What holds the oil cup up under a transformer breather, and lets it go by hand? That is this part, 20,000 a year. Sizes are from its pivot axis.

- Pivots: two drilled 2.5 mm holes in aluminium lugs. At the holes the lugs are about 78 mm apart inside and 85 mm outside.
- Cup: 59.5 mm across at most, its centre 3 mm in front of the axis. Its floor is 30.5 mm below the axis, with a round mouth 12 mm across in the middle to catch in. Behind, the floor rises as an arc of 31 mm radius about the axis. Two feet on the floor, their back faces 5.5 mm in front of the axis, can act as stops. Two small rear feet, 7.5 mm behind the axis and 11 mm to each side of the middle, reach 32.5 mm below the axis, and the bail must pass under them.

Press the cup up with 10 to 15 N. Release must take no more than 30 N, without tools. Opened by more than 90°, it must clear the cup and stay there. It lives outdoors for ten years and must not come out of its pivots in use.

One strip can be catch, spring and hinge together. I blank and form it from hard stainless spring steel 301, 5 × 0.8 mm, which stands the weather and springs back.

A hump of 10 mm radius in the middle clicks into the cup's mouth. Shut, its upper face is about 28.7 mm from the axis, so the 31 mm arc stretches the bail by about 2.3 mm on the way. I estimate 690 MPa in the strip and about 20 N at the thumb, both to be tested. Beside the hump the strip runs lower, and passes about 1 mm under the rear feet. Shut, it leans 4.5° past centre, towards the cup's front feet.

Shut, the legs are 65.2 mm apart inside, which leaves nearly 3 mm to the cup on each side. The tight bends have an inside radius of 3.2 mm, four thicknesses, so the hard strip doesn't crack.

At each end the strip narrows to a tongue 2 mm wide and 7 mm long. Its diagonal is 2.15 mm, so it turns in the 2.5 mm hole. Shut, the tips are 90 mm apart and pass right through the lugs. The shoulders must bear on the lugs and hold the open bail by friction.

The program draws the bail as it is formed, without load. Formed to its shut shape it would touch the cup but not press it, where 10 N is the least allowed. Its shoulders, 76 mm apart, would stand 0.9 mm short of each lug, so it wouldn't stay open. So its bends are formed to 42°, 41°, 84° and 91°, from the middle out, and the load brings them to 40°, 44°, 86° and 90° when it is shut. Unloaded, the hump is about 3.5 mm nearer the axis, the shoulders are about 83 mm apart and the tips about 97 mm. Drawn out to the shut shape, the bail presses with about 12 N by my estimate, and the 690 MPa and 20 N count on that. When it is open, the hump has next to no room to the cup, so that is to be tested too.

The part in build123d (millimetres):

```python
"""Bail, as formed and unloaded, drawn upright with its hump at the height it has when shut.

Shut, the middle plane of its tongues is on z = 0, which is 0.35 below the pivot axis, as the load draws them down in their holes.
"""

from math import cos, radians, sin
from build123d import *

STRIP_W, STRIP_T, TONGUE_W, TONGUE_L = 5, 0.8, 2, 7
BEND_R = 4.5 * STRIP_T  # the tightest bend that hard strip takes
BAIL_W, BAIL_TIPS, BAR_SLOPE = 66, 90, 4  # when shut, as are the hump's angle and drop
HUMP_R, HUMP_ANGLE, FLANK_L = 10, 40, 1
# As formed, from the middle out. Shut, the load brings them to 40, 44, 86 and 90 degrees
BAIL_BENDS = [(HUMP_R, -42), (BEND_R, 41), (BEND_R, 84), (BEND_R, -91)]
HUMP_DROP = 28.7


def bail_runs():
    """Lengths of the bail's straights, from its shut shape: bar, leg and pivot arm."""
    hump, slope = radians(HUMP_ANGLE), radians(BAR_SLOPE)
    bar = (BAIL_W / 2 - BEND_R - (HUMP_R + BEND_R) * sin(hump) - FLANK_L * cos(hump)) / cos(slope)
    leg = HUMP_DROP + (HUMP_R + BEND_R) * (1 - cos(hump)) + FLANK_L * sin(hump) - bar * sin(slope) - 2 * BEND_R
    return bar, leg, (BAIL_TIPS - BAIL_W) / 2 - BEND_R


with BuildPart() as bail:
    with BuildLine() as path:
        at, heading = (0, -HUMP_DROP), 0
        for (radius, angle), run in zip(BAIL_BENDS, (FLANK_L, *bail_runs())):
            bend = JernArc(at, Vector(1, 0).rotate(Axis.Z, heading), radius, angle)
            heading += angle
            at = PolarLine(bend @ 1, run, heading) @ 1
    with BuildSketch(Plane.YZ):
        with Locations((0, -HUMP_DROP)):
            Rectangle(STRIP_W, STRIP_T)
    sweep(path=Plane.XZ * path.wire())
    with BuildSketch(Plane(Location((at.X, 0, at.Y), (0, -heading, 0)))) as plan:  # tongue, which slopes until the load levels it
        with Locations((-BAIL_TIPS / 2, 0)):
            Rectangle(BAIL_TIPS - 2 * TONGUE_L, STRIP_W)
            Rectangle(BAIL_TIPS, TONGUE_W)
        fillet(plan.vertices(), STRIP_T / 2)
    extrude(amount=BAIL_W, both=True, mode=Mode.INTERSECT)
    mirror(about=Plane.YZ)

result = bail.part
```
